Three small linear stages in a microscope each need a bracket to hold gearmotor and screw bearing in line: 1,350 a year.

Datum is the screw's axis, with z along it from the motor's front face. The motor is 16 mm in diameter and lies behind z 0. A ball bearing 13 x 5 sits from z 14 to 19; a 2 mm plate with two M3 screws, 23 mm apart, closes it. Between them turns the screw's 9 mm collar, with a set screw at z 6 that must be reached after assembly.

The stage's fixed plate lies 10.5 mm to one side of the axis, and the moving plate passes 10.5 mm to the other. Two M3 x 20 screws go into the fixed plate at z 7, 23 mm apart. Thrust is up to 570 N either way; motor torque 0.2 N m rated, and 0.4 N m at that thrust.

Motor and bearing must share an axis, so one block holds both. Milled 6061 needs no tooling at this volume. The block is 20 x 32 x 31 mm; its 20 mm leave the moving plate 1 mm of air.

The motor sits 12 mm deep in a 16 mm bore, held by an M3 set screw from the side. A bore of 11 mm clears the screw's collar and leaves a shoulder 1 mm wide behind the bearing. There 570 N press on 38 mm², or 15 MPa. Thrust the other way goes into the closing plate.

The thrust acts 10.5 mm above the fixed plate, which makes 6 N m. With the nearer edge 12 mm from the screws, each M3 sees about 250 N. Their heads sink into 5 mm counterbores, out of the moving plate's way. A 3.4 mm hole lets a key through to the collar's set screw. The thinnest wall, outside the screws' counterbores, is 1.25 mm.

CAD program (CadQuery, mm):

```python
"""Drive bracket. The screw's axis is z, but the motor's front face lies at z -65: add 65 to get the brief's z. The fixed plate is at x -10.5."""

import cadquery as cq

PITCH = {3: 0.5, 4: 0.7, 5: 0.8, 6: 1, 8: 1.25, 10: 1.5, 12: 1.75, 16: 2}
CLEAR = {3: 3.4, 4: 4.5, 5: 5.5, 6: 6.6, 8: 9, 10: 11}
CAP_HEAD = {3: 5.5, 4: 7, 5: 8.5, 6: 10, 8: 13, 10: 16}

STAGE_GAP = 21
MOTOR_D = 16
MOTOR_FACE = -65
BEARING_Z = -51
BEARING_SEAT = 13

BOTTOM = MOTOR_FACE - 12
TOP = BEARING_Z + 5
FRONT = STAGE_GAP / 2 - 1

top = cq.Workplane("XY", origin=(0, 0, TOP))
motor_face = cq.Workplane("XY", origin=(0, 0, MOTOR_FACE))
front = cq.Workplane("YZ", origin=(FRONT, 0, 0))
side = cq.Workplane("XZ", origin=(0, 16, 0))

bracket = (
    cq.Workplane("XY", origin=(-STAGE_GAP / 2, -16, BOTTOM))
    .box(STAGE_GAP - 1, 32, TOP - BOTTOM, centered=False)
    # Screw, motor and bearing
    .copyWorkplane(top).circle(11 / 2).cutBlind(MOTOR_FACE - TOP)
    .copyWorkplane(motor_face).circle(MOTOR_D / 2).cutBlind(BOTTOM - MOTOR_FACE)
    .copyWorkplane(top).circle(BEARING_SEAT / 2).cutBlind(BEARING_Z - TOP)
    # Access hole into the screw's bore
    .copyWorkplane(front).pushPoints([(0, -59)]).hole(CLEAR[3], FRONT)
    # Drive screws, M3 cap heads
    .copyWorkplane(front).pushPoints([(-11.5, -58), (11.5, -58)])
    .cboreHole(CLEAR[3], CAP_HEAD[3] + 1, 5)
    # Motor grub screw, M3 x 8
    .copyWorkplane(side).pushPoints([(0, -71)]).circle(3 / 2).cutBlind(8 + 1)
    # Retainer screws, M3 x 6 with a grip of 2
    .copyWorkplane(top).pushPoints([(0, -11.5), (0, 11.5)])
    .circle(3 / 2).cutBlind(-(6 - 2 + 4 * PITCH[3]))
)

result = bracket
```
